- Carries the top of a hand-turned lifting screw in a tower's head, and takes the lifted weight.
- Datum: top of the head, a stainless tube 38.1 mm high with 3 mm walls. A reamed 25 mm hole passes through both walls.
- Screw: stainless; the journal is 15.92 mm in diameter.
- Above: an aluminium handwheel hub, 38 mm in diameter, is pinned to the screw with its underside 4 mm above the head.
- Below: a 30 mm washer turns with the screw, its upper face 0.3 mm under the head.
- Load: 200 N downward, through the hub. Turned by hand, some 28 turns from end to end.
- Rain and detergent; nobody will grease it.
- 10 a year.

No grease and constant wet point to a plastic bearing. Acetal runs dry against stainless and takes up little water. At this volume it is turned from bar.

A flange 34 mm across and 4 mm thick fills the space under the hub and works as the thrust face. 200 N on about 650 mm² is 0.3 MPa, very light for acetal. The hub is aluminium, which wears acetal faster than stainless does, but 28 turns by hand are only some 2 m of sliding, so it will do at this pressure.

The body is 38.1 mm long, so it is held by both walls of the tube and guides the screw over the full height. It is turned 0.08 mm over the 25 mm hole and pressed in. Pressing closes the bore, and water swells it. The bore is therefore made 16.2 mm, 0.28 mm larger than the journal, and should keep about 0.2 mm after pressing. The lower end is flush with the head, which leaves the washer its 0.3 mm of end play.

CAD program (FreeCAD, mm):

```python
"""Head bush, drawn upside down: z = 0 is the flange's upper face, 4 mm above the top of the head, and z points down."""

import FreeCAD as App
import Part
from FreeCAD import Vector

HEAD_TUBE_W = 38.1
JOURNAL_D = 16
HEAD_BUSH_D, HEAD_BUSH_FLANGE = 25, (34, 4)
BUSH_GRIP, BUSH_PLAY = 0.08, 0.2  # acetal bushes: the bore allows for the press and for water


def turned(profile):
    """A closed profile of (radius, z), revolved about z."""
    points = [Vector(r, 0, z) for r, z in profile]
    face = Part.Face(Part.makePolygon(points + points[:1]))
    return face.revolve(Vector(0, 0, 0), Vector(0, 0, 1), 360)


def stepped(steps, bore=0, edge=0.5):
    """Profile of a turned piece from its (diameter, length) steps along z, chamfered at both ends."""
    points, z = [], 0
    for d, length in steps:
        points += [(d / 2, z), (d / 2, z + length)]
        z += length
    first, last = points[0][0], points[-1][0]
    return [(bore / 2, 0), (first - edge, 0), (first, edge), *points[1:-1], (last, z - edge), (last - edge, z), (bore / 2, z)]


HEAD_BUSH = stepped([HEAD_BUSH_FLANGE, (HEAD_BUSH_D + BUSH_GRIP, HEAD_TUBE_W)], JOURNAL_D + BUSH_PLAY)

result = turned(HEAD_BUSH)
Part.show(result)
```
